- Ten a year are needed of a bracket that carries the upper end of a cable conduit up and down with a robot arm's lift.
- Datum: the column's vertical axis and the top face of the lift's square arm plate, whose edge is 75 mm out.
- Two M4 threads in the plate lie 69 mm out, 20 mm apart.
- The arm's round foot, 126 mm across, stands on the same face, centred on the axis.
- The 18 mm conduit hangs 148 mm out. Its fitting has an M22 × 1.5 thread 10 mm long, with a nut 5 mm high and 30 mm across flats.
- The conduit's weight and a snagged branch pull down with up to 50 N.
- It works outdoors and travels 450 mm.

The conduit only has to be held out past the plate's edge, so a flat strip is enough: 3 mm S235, laser-cut and powder-coated, with no bend.

The strip is 104 by 42 mm. Its inner end starts 64 mm from the axis, 1 mm clear of the arm's foot. Its outer end goes 20 mm past the conduit's centre, which gives the nut a full seat.

Bending is worst at the plate's edge, 73 mm from the conduit: 50 × 73 / 63 mm³ = 58 MPa. The 3 mm sheet and the 5 mm nut together fit the fitting's 10 mm thread. The eye is 22.3 mm across, and two 4.5 mm holes take the M4 screws.

CAD program (build123d, mm):

```python
"""Harness arm. Carries the harness's upper end up and down with the arm.

x runs out from the column's axis. z is counted from the ground: the arm plate's top face, on which the strip lies, is drawn at z = 1369.
"""

from build123d import *

CLEAR = {2: 2.4, 2.5: 2.9, 3: 3.4, 4: 4.5, 5: 5.5, 6: 6.6, 8: 9, 10: 11, 12: 13.5, 16: 17.5, 20: 22}  # ISO 273 medium
Z = Vector(0, 0, 1)
PLATE_3 = 3
PANEL_THREAD = (22, 1.5)
ARM_Z = 1369
ARM_PLATE = 150
HANGER_W = 42
HEAD_EYE_X = 148
EYE_RIM = 20


def both(size):
    return -size / 2, size / 2


def spot(point, way=Z, x=None):
    """The place at a point whose z looks along way."""
    return Plane(origin=point, x_dir=x, z_dir=way).location


def spots(points, way=Z):
    return [spot(p, way) for p in points]


def harness_arm_screws(z):
    return spots([(ARM_PLATE / 2 - 6, y, z) for y in both(20)])


start, end = ARM_PLATE / 2 - 11, HEAD_EYE_X + EYE_RIM
with BuildPart() as bracket:
    with BuildSketch(Plane.XY.offset(ARM_Z)):
        with Locations(((start + end) / 2, 0)):
            RectangleRounded(end - start, HANGER_W, 2)
        with Locations([(p.position.X, p.position.Y) for p in harness_arm_screws(0)]):
            Circle(CLEAR[4] / 2, mode=Mode.SUBTRACT)
        with Locations((HEAD_EYE_X, 0)):
            Circle(PANEL_THREAD[0] / 2 + 0.15, mode=Mode.SUBTRACT)
    extrude(amount=PLATE_3)

result = bracket.part
```
